Fixed half of a robot crash joint's detent. Heights count from the housing ledge that carries it.

- Housing: 128 mm cavity, 110 mm opening; 4 mm dowel at radius 59.5, 135°, 2.5 mm proud.
- Cover clamps it at +4.96. O-rings seal at +5 on 109 and 120 mm circles.
- Piston skirt, 100 mm outside, ends at −1.55.
- Seven 8 mm balls on a 33 mm circle from 0°, centres at −0.6, press with 4.7 kN and slide out at 160 N m ±15 % of twist.
- Three 7 mm pins, tapered at 45° to 3.4 mm tips, end at −4.7, at radius 28 (124°, 356°) and 35.5 (240°). They drop in only at home.
- A 22 mm neck tilts 7° about −0.6; its 52 mm flange rises to −17.5, inside a 65 × 6 mm foam collar.
- The tool plate lands at −21.5.
- An 8 mm square switch enters to radius 42 at 75°, top at −1.88.

400 a year.

In a tilt one ball can carry all 4.7 kN, about 1,900 MPa on its seat, and it slides there. So the ring is 16MnCr5, turned and milled soft, case-hardened, then ground.

The seats are 68° cones: 16.5 mm × tan(56° + 5.7°) = 30.6 mm of lever, or 144 N m at a friction of 0.1. A 4 mm hole under each lets air through the 7 mm web.

Three 90° dimples take the pins; no other turn puts all three over a dimple. The neck bore of 23.2 mm leaves 0.6 mm a side and widens downward by 7°, as the neck tilts.

The 5 mm flange has one ground face for clamp and both O-rings, with a run-out for the wheel beneath it. The dowel hole is 4.1 mm, for growth in the quench. A rounded window admits the switch, and a 66 mm recess the collar.

CAD program (OpenSCAD, mm):

```openscad
/* Seat ring, drawn with the housing ledge at z = 0. Names that end in _Z count from the tool plate's face, 48 mm below it. */

$fn = 96;
RING_FN = 240;
eps = 0.01;

STOP_TILT = 7;  // the plate meets the seat ring just short of this angle, and all inside clears it
PIVOT_Z = 47.4;  // centre of tilt, level with the balls, so that a tilt doesn't push the piston sideways
EDGE = 0.3;
CHAMFER = 0.5;
DRILL_POINT = 140;
SEAM_Z = 57;
HOUSING_H = 28.5;
OPENING_D = 110;  // H7
CAVITY_DEPTH = 9;
RING_CLAMP = 0.04;  // the spigot's end meets the seat ring this much before the seam shuts, and so clamps it
SPIGOT_L = 4 + RING_CLAMP;
BALL_D = 8;
BALLS = 7;
BALL_CIRCLE_D = 33;
BALL_RISE = 1.4;  // of the centres over the track; a ball keeps to its cone's flank until the air is gone
SEAT_ANGLE = 68;
SEAT_BLEND = 0.5;
RELIEF_D = 4;  // right through the web under each seat, as a way out for the air
SEAT_D = 2 * (BALL_D / 2 / sin(SEAT_ANGLE / 2) - BALL_RISE) * tan(SEAT_ANGLE / 2);
TRACK_Z = PIVOT_Z - BALL_RISE;
RIDERS = [[28, 124, 13.4], [28, 356, 13.4], [35.5, 240, 15.2]];  // radius, angle, the dimple's mouth
DIMPLE_DEPTH = 8;
RING_Z = SEAM_Z - CAVITY_DEPTH;
RING_D = OPENING_D - 0.04;
RING_PROUD = 2;
RING_NOSE_D = 104;
RING_DEPTH = HOUSING_H - CAVITY_DEPTH + RING_PROUD;
FLANGE_D = 127;
FLANGE_T = CAVITY_DEPTH - SPIGOT_L + RING_CLAMP;  // its ground face takes both O-rings
RING_FILLET = 1;  // also the radius of the run-out for the grinding wheel
CUP_D = 102;
WEB_T = 7;
TRACK_H = TRACK_Z - RING_Z;
NECK_D = 23.2;  // widens downward by the angle of tilt, and takes the stem's side blows
NECK_EDGE = 0.2;
FOOT_ROOM_D = 62;
COLLAR_ROOM_D = 66;
COLLAR_ROOM_DEPTH = 6.2;
COLLAR_ROOM_FILLET = 0.5;
RING_PIN_R = 59.5;
RING_PIN_ANGLE = 135;
RING_PIN_HOLE = 4.1;  // with room for the ring's growth in the quench
RING_PIN_DEPTH = 3;
SKIRT_GAP = 0.45;
PISTON_Z = TRACK_Z + SKIRT_GAP;
SKIRT_BORE = 84;
SENSOR_GAP = 0.33;  // before the air bends the skirt; the piston's lip lands before the skirt can touch the switch
SENSOR_ANGLE = 75;
SENSOR_W = 8;
// in the seat ring
WINDOW_W = 9;
WINDOW_H = 10.5;
WINDOW_CORNER = 2.5;
WINDOW_FILLET = 0.5;
WINDOW_RISE = 0.13;
SENSOR_FACE_Z = PISTON_Z - SENSOR_GAP;
SENSOR_R = SKIRT_BORE / 2;
SENSOR_Z = SENSOR_FACE_Z - SENSOR_W / 2;
WINDOW_R = SENSOR_R - 0.5;

// Points of an arc, from one angle to another.
function arc(centre, radius, from, to) =
    let (n = ceil(abs(to - from) / 10))
    [for (k = [0 : n])
        let (a = from + (to - from) * k / n)
        centre + radius * [cos(a), sin(a)]];

// The points of an outline whose corners are [r, z] or [r, z, chamfer].
function chamfered(corners) =
    let (n = len(corners))
    [for (k = [0 : n - 1])
        let (c = corners[k], p = [c[0], c[1]])
        each (len(c) < 3 ? [p] : [
            for (j = [(k + n - 1) % n, (k + 1) % n])
                let (step = [corners[j][0], corners[j][1]] - p)
                p + step / norm(step) * c[2]
        ])];

// A hole down from z = 0, with a chamfered mouth and the drill's point.
module hole_cutter(diameter, depth, mouth = EDGE, point = DRILL_POINT) {
    r = diameter / 2;
    rotate_extrude()
        polygon([
            [0, eps],
            [r + mouth + eps, eps],
            [r, -mouth],
            [r, -depth],
            [0, -depth - r * tan(90 - point / 2)],
        ]);
}

// A cone down from z = 0 with a blended mouth, and its relief.
module seat_cutter() {
    mouth = SEAT_D / 2;
    relief = RELIEF_D / 2;
    depth = (mouth - relief) / tan(SEAT_ANGLE / 2);
    blend_r = mouth + SEAT_BLEND / tan(45 + SEAT_ANGLE / 4);
    rotate_extrude()
        polygon(concat(
            [[0, 1], [blend_r, 1]],
            arc([blend_r, -SEAT_BLEND], SEAT_BLEND, 90, 180 - SEAT_ANGLE / 2),
            [[relief, -depth], [relief, -WEB_T - eps], [0, -WEB_T - eps]]
        ));
}

// The switch's window, up from its rounded floor at z = 0.
module window_cutter() {
    length = RING_D / 2 - WINDOW_R + 1;
    hull()
        for (x = [-1, 1], y = [-1, 1])
            translate([x * (WINDOW_W / 2 - WINDOW_CORNER), y * (WINDOW_H / 2 - WINDOW_CORNER), 0])
                rotate_extrude()
                    polygon(concat(
                        [[0, 0]],
                        arc([WINDOW_CORNER - WINDOW_FILLET, WINDOW_FILLET], WINDOW_FILLET, -90, 0),
                        [[WINDOW_CORNER, length], [0, length]]
                    ));
}

STOP_SLOPE = tan(STOP_TILT);
RING_SECTION = concat(
    [[NECK_D / 2 + WEB_T * STOP_SLOPE, TRACK_H - WEB_T, CHAMFER]],
    arc([FOOT_ROOM_D / 2 - RING_FILLET, TRACK_H - WEB_T - RING_FILLET], RING_FILLET, 90, 0),
    [[FOOT_ROOM_D / 2, COLLAR_ROOM_DEPTH - RING_DEPTH]],
    arc([COLLAR_ROOM_D / 2 - COLLAR_ROOM_FILLET, COLLAR_ROOM_DEPTH - RING_DEPTH - COLLAR_ROOM_FILLET],
        COLLAR_ROOM_FILLET, 90, 0),
    [
        [COLLAR_ROOM_D / 2, -RING_DEPTH, CHAMFER],
        [RING_NOSE_D / 2, -RING_DEPTH],
        [RING_D / 2, (RING_D - RING_NOSE_D) / 2 * STOP_SLOPE - RING_DEPTH, CHAMFER],
    ],
    arc([RING_D / 2, -RING_FILLET], RING_FILLET, 270, 90),  // run-out for the grinding wheel
    [
        [FLANGE_D / 2, 0, CHAMFER],
        [FLANGE_D / 2, FLANGE_T, EDGE],
        [CUP_D / 2, FLANGE_T, CHAMFER],
    ],
    arc([CUP_D / 2 - RING_FILLET, TRACK_H + RING_FILLET], RING_FILLET, 0, -90),
    [[NECK_D / 2, TRACK_H, NECK_EDGE]]
);

difference() {
    rotate_extrude($fn = RING_FN)
        polygon(chamfered(RING_SECTION));

    // conical seats, and the riders' dimples
    for (k = [0 : BALLS - 1])
        rotate([0, 0, k * 360 / BALLS])
            translate([BALL_CIRCLE_D / 2, 0, TRACK_H])
                seat_cutter();
    for (rider = RIDERS)
        rotate([0, 0, rider[1]])
            translate([rider[0], 0, TRACK_H])
                hole_cutter(RELIEF_D, DIMPLE_DEPTH, mouth = (rider[2] - RELIEF_D) / 2);

    // hole for the dowel, and window for the switch
    rotate([0, 0, RING_PIN_ANGLE])
        translate([RING_PIN_R, 0, 0])
            rotate([180, 0, 0])
                hole_cutter(RING_PIN_HOLE, RING_PIN_DEPTH, point = 180);
    rotate([0, 0, SENSOR_ANGLE])
        translate([WINDOW_R, 0, SENSOR_Z + WINDOW_RISE - RING_Z])
            rotate([90, 0, 90])
                window_cutter();
}
```
